Between a robot's cast pedestal and its steel bottom cover there must be a seal against dust and splashed water, with some oil mist in the air.

Requirements:
- The cast face is flat and milled. It runs from an opening of 176 mm to a recess wall of 206 mm.
- The cover is a flat disc, 204 mm across and 1.9 mm thick.
- Six M4 screws pass through on a 190 mm circle, the first at 30°.
- The closed gap is to be 1 mm.
- The seal must come off whole when the cover is opened for service.
- Yearly need: 400.

Both faces are flat and the gap is given, so a flat ring will do. NBR stands oil mist, and a steel-rule die cuts outline, opening and holes in one stroke.

A solid sheet 1.2 mm thick, squeezed to 1 mm, gives 0.2/1.2 = 17%, which would take up small unevenness, but the thin cover can't press that hard between its screws. Solid NBR of 60 Shore A (about 4 MPa) needs at least 0.7 MPa for it, or 9 N per mm of the 13 mm band. Over the 99 mm from screw to screw, a 30 mm wide rim of 1.9 mm steel, held at both ends, would bow 9 × 99⁴/(384 × 210,000 × 17) = 0.6 mm, three times the 0.2 mm squeeze.

Such a ring would be left almost loose midway between the screws, and nothing would hold the gap at 1 mm. So this one is closed-cell NBR foam 1.5 mm thick, and its screw holes are 6 mm wide for steel sleeves 4.3 x 6 mm, 1 mm long, on which the cover is tightened. At about 0.1 MPa, or 1.3 N per mm of the band, the foam bows the cover only some 0.6 × 1.3/9 = 0.1 mm, out of a squeeze of 0.5 mm. The foam and the sleeves are glued to the cover, so that the seal comes off whole with it: foam that sticks to the casting can tear, and loose sleeves would drop out. Screws put through the cover centre the sleeves while the glue sets.

The ring runs from 178 to 204 mm. Its inner edge stays 1 mm back from the opening, so it doesn't hang into the pedestal if it is laid slightly off centre. The outside follows the cover. That makes a band 13 mm wide, with 3 mm of unbroken foam inside each 6 mm screw hole. Water that creeps in along a screw still has to cross this strip. The band is wide enough to need no ears round the screws.

The part in CadQuery (millimetres):

```python
"""Bottom gasket."""

import cadquery as cq

FOAM = 1.5  # closed-cell NBR as cut; the sleeves stop the cover at 1
LIMITER_D = 6  # each screw is tightened on a steel sleeve
BOTTOM_D = 204
BOTTOM_HOLE_R = 88

result = (
    cq.Workplane("XY")
    .circle(BOTTOM_D / 2)
    .circle(BOTTOM_HOLE_R + 1)
    .polarArray(190 / 2, 30, 360, 6)
    .circle(LIMITER_D / 2)
    .extrude(FOAM)
)
```
